This part closes the top of a steering head and passes the nut's force to the upper taper bearing. It turns with the stem, by hand, through 80° each way.

Heights count from the back face of the bearing's inner ring, upward. The ring's flat face runs from 52 to 62 mm diameter. A lip seal for a 60 mm shaft sits from 1 to 9 mm. The head tube, 95.25 mm outside, ends at 10 mm and stands still. An M20 thread comes up the middle to 45 mm, and the lock nut on it is 24 mm high. The nut carries up to 3 kN.

Rain and hose water fall straight on it. We make 60 a year.

Three jobs meet here: press on the bearing ring, give the seal a surface to run on, and shed water. One turned part can do them all. I turn it from 6061-T6 bar, so the seal's track does not rust, and a slow hand movement hardly wears it.

The hub is 60 mm in diameter and 11 mm high. It passes right through the seal and lifts the flange 1 mm above the fixed head tube, so they never rub. Its lower edge is chamfered to lead it past the lip. The flange is 107 mm across and 6 mm thick, with a skirt of 101 mm inside diameter that hangs down to 4 mm height. A plain 94 mm flange would stop 0.6 mm inside the tube's edge, so water running off it would land on the tube's end, creep into the 1 mm gap and stand on the seal. The skirt reaches 6 mm below the tube's end and clears its side by 2.9 mm, so the water drips off outside the tube.

The bore is 20.5 mm, for the M20 thread. Total height is 17 mm, which leaves room for the whole 24 mm nut and 4 mm of thread. The hub presses on about 555 mm² of the ring, so 3 kN gives 5.4 MPa, which aluminium takes easily.

CAD program (FreeCAD, mm):

```python
"""Stem cap."""

import FreeCAD as App
import Part
from FreeCAD import Vector

STEM_LAND = 60
STEM_CAP_HUB, STEM_CAP_HEIGHT = 11, 17


def turned(*corners):
    """A solid of revolution about z, through corners (r, z)."""
    points = [Vector(r, 0, z) for r, z in corners]
    profile = Part.Face(Part.makePolygon(points + points[:1]))
    return profile.revolve(Vector(0, 0, 0), Vector(0, 0, 1), 360)


STEM_CAP_D, STEM_CAP_BORE = 107, 20.5
STEM_CAP_SKIRT = (101, 4)  # inside diameter, and height of its lower edge; it hangs outside the head tube
STEM_CAP_PROFILE = ((STEM_LAND / 2 - 0.8, 0), (STEM_LAND / 2, 1.5), (STEM_LAND / 2, STEM_CAP_HUB), (STEM_CAP_SKIRT[0] / 2, STEM_CAP_HUB),
                    (STEM_CAP_SKIRT[0] / 2, STEM_CAP_SKIRT[1]), (STEM_CAP_D / 2 - 0.5, STEM_CAP_SKIRT[1]),
                    (STEM_CAP_D / 2, STEM_CAP_SKIRT[1] + 0.5), (STEM_CAP_D / 2, STEM_CAP_HEIGHT))

result = turned((STEM_CAP_BORE / 2, 0), *STEM_CAP_PROFILE, (STEM_CAP_BORE / 2, STEM_CAP_HEIGHT))
Part.show(result)
```
